This is the seat for half of a gantry's guide rail and drive rack, on top of a welded bed tube. Origin: middle of the run, on the tube's top; x outward, y toward the bed's end. The tube is flat from x = -95 to 73.

- Rail: 23 wide, centred on x = -31, base at z = 25; M6 screws every 60 from y = 30 to 1890. It needs a side reference on its outer flank.
- Rail clamps: M5 at x = -49.3, y = 300, 960, 1620.
- Rack: x = 35.5 to 57.5, base at z = 29; M6 at x = 49.5, every 125 from y = 62.5 to 1687.5. An 8 mm dowel at y = 1625 reaches 16 down and takes the whole thrust, 4.2 kN.
- Buffer block: on the rack's level, to y = 1928; M6 at x = 13, y = 1900 and 1919.
- Switch target: M5 at x = -52, y = 1682 and 1718, on the rail's level.

400 a year.

Rail and rack must stay parallel over almost two metres, and welding would spoil any seat finished beforehand. So the pad is S235 bar, 35 mm thick, welded to the tube first and milled afterwards. The higher level needs 29 mm, which leaves 6 mm of stock for warp.

It is 120 mm wide, enough for the rack on one side and the clamps on the other, and 1950 long, so the buffer block is fully carried. The step between the two levels does a second job: its 4 mm face at x = -19.5 is the shoulder that the clamps press the rail against.

M6 threads are 15 mm deep and M5 threads 10, so all stay blind. The dowel hole goes right through the pad. At 4.2 kN the dowel bears on 8 x 16 mm, or 33 MPa, which mild steel takes easily.

The part in build123d (millimetres):

```python
"""Rail pad."""

import math
from build123d import *

X, Y, Z = Vector(1, 0, 0), Vector(0, 1, 0), Vector(0, 0, 1)
SIDES = (1, -1)  # right, left
PITCH = {3: 0.5, 4: 0.7, 5: 0.8, 6: 1, 8: 1.25, 10: 1.5, 12: 1, 16: 1.5, 20: 1.5, 22: 1, 24: 3, 25: 1.5, 40: 1.5}  # from M12 up, all but M24 are fine threads
DOWEL = 8
Y_RANGE = (-2675, 405)
LIMIT_AHEAD = 30
GANTRY_Y = 3550
GUIDES = {25: dict(w=23, h=22, screw=6, hole=7, grip=13, block=(48, 84, 40), gap=5.5, holes=17.5, deep=8, banjo=(8, 34)),
          15: dict(w=15, h=15, screw=4, hole=4.5, grip=9.7, block=(34, 61, 28), gap=4.3, holes=13, deep=5, banjo=(7, 22.5))}
RAIL_PITCH = 60
RACK_PITCH = 125
RACK_HOLE = 14
Y_RAIL_HOLES = 64
Y_RACK_HOLES = 28
RACK_FROM_AXIS = 25.5  # racks and pinions are drawn to their pitch lines, and each run of butted racks as one
RUN_Y, RAIL_X, PINION_X = 2555, 915, 956
PAD_X = 946
PAD_W = 120
PAD_L = 1950
PAD_RAIL = 25
PAD_RACK = 29
RACK_X = PINION_X + RACK_FROM_AXIS
RACK_DOWEL_Y = 1625
CLAMP_Y = (300, 960, 1620)
CLAMP = (14, 24, 4)
RACK_SLOT_L = 11
RACK_SLOT_DEEP = 17
CLAMP_DRAW = 0.2  # the screw stands so much nearer to the rail, and its cone draws the clamp on
CLAMP_X = RAIL_X - (GUIDES[25]["w"] + CLAMP[0]) / 2
STOP_SCREWS = (22, 41)
BUFFER_L = 40
STOP_X, STRIKER_Y = 959, (-158, 438)
Y_STOP = GANTRY_Y + STRIKER_Y[1] + Y_RANGE[1] + BUFFER_L - RUN_Y  # face of each buffer block, from the middle of the run
DOG_T = 4
DOG_L = 60
DOG_SCREWS = [(12, v * 18) for v in SIDES]
Y_SWITCH_Y = (135, 300, 330)
DOG_Y = GANTRY_Y + Y_SWITCH_Y[0] + Y_RANGE[0] + LIMIT_AHEAD - DOG_L / 2, GANTRY_Y + Y_SWITCH_Y[1] + Y_RANGE[1] - LIMIT_AHEAD + DOG_L / 2
DOG_X, DOGS = PAD_X - PAD_W / 2 - DOG_T, {1: [y - RUN_Y for y in DOG_Y], -1: [RUN_Y - DOG_Y[1]]}  # along each side's run, which is turned round for the left


def outline(points, plane=Plane.XY):
    """A closed sketch through points (u, v), or (u, v, r) for a rounded corner."""
    corners = [Vector(*p[:2]) for p in points]
    runs = []
    for k, corner in enumerate(corners):
        r = points[k][2] if len(points[k]) > 2 else 0
        back, ahead = (corners[k - 1] - corner).normalized(), (corners[(k + 1) % len(corners)] - corner).normalized()
        half = math.radians(back.get_angle(ahead)) / 2
        runs.append([corner + back * r / math.tan(half), corner + (back + ahead).normalized() * (r / math.sin(half) - r), corner + ahead * r / math.tan(half)] if r else [corner])
    edges = []
    for run, after in zip(runs, runs[1:] + runs[:1]):
        if len(run) == 3:
            edges.append(Edge.make_three_point_arc(*run))
        if (after[0] - run[-1]).length > 1e-6:
            edges.append(Edge.make_line(run[-1], after[0]))
    return plane * Face(Wire(edges))


def row(count, pitch):
    return [(k - (count - 1) / 2) * pitch for k in range(count)]


def prism(axis, start, end, points, mode=Mode.ADD):
    """Extrudes an outline along an axis: points are (y, z) along X, (x, z) along Y and (x, y) along Z."""
    way, plane = {"X": (X, Plane.YZ.offset(start)), "Y": (Y, Plane.XZ.offset(-start)), "Z": (Z, Plane.XY.offset(start))}[axis]
    extrude(outline(points, plane), abs(end - start), way if end > start else -way, mode=mode)


def bosses(points, way, d, length, mode=Mode.ADD):
    with Locations(*(Plane(p, z_dir=way) for p in points)):
        Cylinder(d / 2, length, align=(Align.CENTER, Align.CENTER, Align.MIN), mode=mode)


def holes(points, way, d, depth):
    bosses(points, way, d, depth, Mode.SUBTRACT)


def tapped(points, way, size, depth):
    """Blind threads, drilled three pitches deeper."""
    holes(points, way, size, depth)
    holes(points, way, size - PITCH[size], depth + 3 * PITCH[size])


way = 1

shoulder = RAIL_X + GUIDES[25]["w"] / 2 - PAD_X
rack = RACK_X + RACK_HOLE - PAD_X
with BuildPart() as pad:
    prism("Y", 0, way * PAD_L, [(-PAD_W / 2, 0), (PAD_W / 2, 0), (PAD_W / 2, PAD_RACK), (shoulder, PAD_RACK), (shoulder, PAD_RAIL), (-PAD_W / 2, PAD_RAIL)])
    tapped([(RAIL_X - PAD_X, y, PAD_RAIL) for y in row(Y_RAIL_HOLES, RAIL_PITCH) if y * way > 0], -Z, 6, 15)
    tapped([(rack, y, PAD_RACK) for y in row(Y_RACK_HOLES, RACK_PITCH) if y * way > 0], -Z, 6, 15)
    tapped([(STOP_X - PAD_X, way * (Y_STOP + d), PAD_RACK) for d in STOP_SCREWS], -Z, 6, 15)
    tapped([(CLAMP_X + CLAMP_DRAW - PAD_X, way * y, PAD_RAIL) for y in CLAMP_Y], -Z, 5, 10)
    tapped([(DOG_X + u - PAD_X, y + v, PAD_RAIL) for y in DOGS[1] + DOGS[-1] for u, v in DOG_SCREWS if y * way > 0], -Z, 5, 10)
    if way > 0:
        holes([(rack, RACK_DOWEL_Y, 0)], Z, 8, PAD_RACK)
    else:
        with BuildSketch(Plane((rack, -RACK_DOWEL_Y, PAD_RACK), Y, Z)):
            SlotOverall(RACK_SLOT_L, DOWEL)
        extrude(amount=-RACK_SLOT_DEEP, mode=Mode.SUBTRACT)

result = pad.part
```
